- Holds a sliding lock rod near a corner of a steel cabinet's door, and sets how tightly that corner closes on its seal.
- Heights are from the door's inside face, on the axis of the welded stud that carries the guide.
- Stud: M6 x 1, with a 14 mm collar up to 6 mm and its end at 17.5 mm.
- Rod: 8 mm steel, crossing the stud's axis at 28.2 mm. It slides 28 mm and tilts sideways by up to 0.8° on the way.
- Setting: by hand before the rod goes in, in steps of 0.5 mm, with at least 1.5 mm towards the door. It must not shift in use.
- Room: a cap on the rod comes within 7.7 mm of the stud's axis when unlocked. Switchgear may begin at 55 mm.
- Load: the rod pulls away from the door with about 70 N.
- Inside a sealed box, at up to 20 K above the room.
- Yearly need: 40,000.

The stud's own thread can do the setting. With a pitch of 1 mm, half a turn moves the guide 0.5 mm and brings its eye back in line. The rod then passes through and keeps it from turning, so no locknut is needed.

I mould it in PA6-GF30, which gives thread and eye in one piece. An unscrewing core forms the thread and one slide the eye.

- **Body:** 14 mm across at its foot, which leaves 0.8 mm to the rod's cap.
- **Thread:** the foot stands 2.5 mm above the collar and the hole ends 2 mm beyond the stud. That leaves three half turns towards the door, with about 8 mm of thread engaged.
- **Eye:** 8.3 mm at its narrow end. The rod's tilt uses 14 x tan 0.8° = 0.2 mm of the 0.3 mm play.
- **Walls:** 2.5 mm over the eye and about 2.6 mm beside it. The two sides have 39 mm² between them, so the pull is 70 / 39 = 1.8 MPa.

The part in FreeCAD (millimetres):

```python
"""Rod guide. Screwed on its stud: each half turn sets the door's corner by 0.5, and the rod then keeps it from turning."""

import FreeCAD as App
import Part
from FreeCAD import Vector
from math import radians, tan

DEPTH = 250
BACK = 227
BODY_T = 1.2
STUD_SEAT = 6
EARTH_STUD = (6, 17.5, (8, 3), (14, STUD_SEAT))  # the guide's stud: thread, length, weld foot and collar (across, height)
M6_PITCH = 1
DOOR_T = 1.5
FRONT = BACK - DEPTH
SHOE_T = 1.5
ROD_D = 8
GUIDE_D = 14
GUIDE_WALL = 2.5
GUIDE_BORE = 8.3
GUIDE_SET = 1.5
CAM_FACE = FRONT - BODY_T - SHOE_T  # from the door's outside, minus into the cabinet: the wall of the rod's cap, SHOE_T thick, slides on the inside of the cabinet's frame
ROD_LEVEL = CAM_FACE - ROD_D / 2  # the rod's axis, from the door's outside too
GUIDE_FOOT, GUIDE_FLOOR = STUD_SEAT + M6_PITCH + GUIDE_SET, EARTH_STUD[1] + GUIDE_SET + 0.5
EYE_H = -ROD_LEVEL - DOOR_T + 0.1  # the eye's play is left on the side that draws the door in
DRAFT = 1
SLOPE = tan(radians(DRAFT))

top = EYE_H + GUIDE_BORE / 2 + GUIDE_WALL
height = top - GUIDE_FOOT
guide = Part.makeCone(GUIDE_D / 2, GUIDE_D / 2 - height * tan(radians(DRAFT / 2)), height, Vector(0, 0, GUIDE_FOOT))
guide = guide.makeFillet(2, [e for e in guide.Edges if e.CenterOfMass.z > top - 0.01])
guide = guide.cut(Part.makeCylinder(EARTH_STUD[0] / 2, GUIDE_FLOOR))
eye = Part.makeCone(
    GUIDE_BORE / 2 + GUIDE_D * SLOPE / 2, GUIDE_BORE / 2, GUIDE_D, Vector(0, GUIDE_D / 2, EYE_H), Vector(0, -1, 0)
)
guide = guide.cut(eye)

result = guide
Part.show(result)
```
